When a palletizing robot is shipped, its forearm folds over the lower arm and must not bounce on its drives. A removable prop goes between them; this is its middle piece.

1. It is welded between two steel plates, each 84 by 42 mm and 5 mm thick, whose facing surfaces are 147 mm apart at their centres.
2. The plates are not parallel. Each is tilted about 10.6° from square to the line between the centres, both in the same plane and opening to the same side.
3. Screws with 10 mm heads stand 33 mm from each plate's centre and must stay reachable with a hex key.
4. It carries about 1.1 kN at rest; allow three times that on rough roads.
5. The customer pulls the prop out by hand. 300 a year.

The force runs straight from plate to plate, so a plain tube is enough. I take 32 by 3 mm in S235: 273 mm² at 3.3 kN gives 12 MPa, and at this length it can't buckle. A much thinner tube would carry the load too, but a 3 mm wall is easy to weld to a 5 mm plate, and 32 mm is a good grip for a hand.

Its half width of 16 mm leaves 12 mm to the edge of each screw head. The tube leans toward one screw at each end, so a short key is needed there.

Both ends are sawn at about 10.6°, in one plane and to opposite hands. They then lie flush on the tilted plates and need only a fillet weld. The wall is about 153 mm long on one side and 141 on the other. There is no machining after the saw.

CAD program (CadQuery, mm):

```python
"""Strut tube."""

import math
import cadquery as cq

SHOULDER = (208, 560)  # forward of axis 1, above the floor
ARM_L = 1000
LEAN, DROOP = 38.5, 24.5
ARM_FRONT = [(470, -120), (870, -96)]
ARM_STRUT_X = 416
FORE_BELLY = [(230, 36), (1000, -42.3)]
FORE_STRUT_X = 620
PAD_H = 2
STRUT_D = 32
STRUT_WALL = 3
STRUT_T = 5


def on_wall(line, x, lift=PAD_H):
    """The place at x on a link's lower edge, with z pointing out of the wall."""
    (x0, y0), (x1, y1) = line
    slope = math.atan2(y1 - y0, x1 - x0)
    foot = cq.Location((x, y0 + (x - x0) * math.tan(slope), 0), (0, 0, 1), math.degrees(slope))
    return foot * UPRIGHT * top(lift)


def top(z):
    return cq.Location((0, 0, z))


UPRIGHT = cq.Location((0, 0, 0), (1, 0, 0), 90.0)  # stands a side view up, its z toward -Y
ARM_STRUT = on_wall([(0, ARM_FRONT[0][1]), ARM_FRONT[0]], ARM_STRUT_X)
FORE_STRUT = on_wall(FORE_BELLY, FORE_STRUT_X)


def swung(parent, at, angle=0.0, depth=0.0):
    """A link's frame at a point of its parent, at an angle above forward and a depth from the middle plane."""
    x, _, z = (parent * cq.Location((*at, 0))).toTuple()[0]
    return UPRIGHT * cq.Location((x, z, depth), (0, 0, 1), angle)


ARM = swung(UPRIGHT, SHOULDER, 90 + LEAN)
FORE = swung(ARM, (ARM_L, 0), -DROOP)
STRUT_SHOES = [ARM * ARM_STRUT, FORE * FORE_STRUT]
STRUT_ENDS = [shoe * top(STRUT_T) for shoe in STRUT_SHOES]
START, END = [cq.Vector(*end.toTuple()[0]) for end in STRUT_ENDS]
STRUT = cq.Plane(origin=START, xDir=(0, 1, 0), normal=END - START).location
STRUT_CUTS = [cq.Plane(STRUT.inverse * end) for end in STRUT_ENDS]

tube = (
    cq.Workplane("XY")
    .workplane(offset=-10)
    .circle(STRUT_D / 2)
    .circle(STRUT_D / 2 - STRUT_WALL)
    .extrude(STRUT_CUTS[1].origin.z + 20)
)
for mitre in STRUT_CUTS:
    tube = tube.cut(cq.Workplane(mitre).rect(3 * STRUT_D, 3 * STRUT_D).extrude(-STRUT_D))

result = tube
```
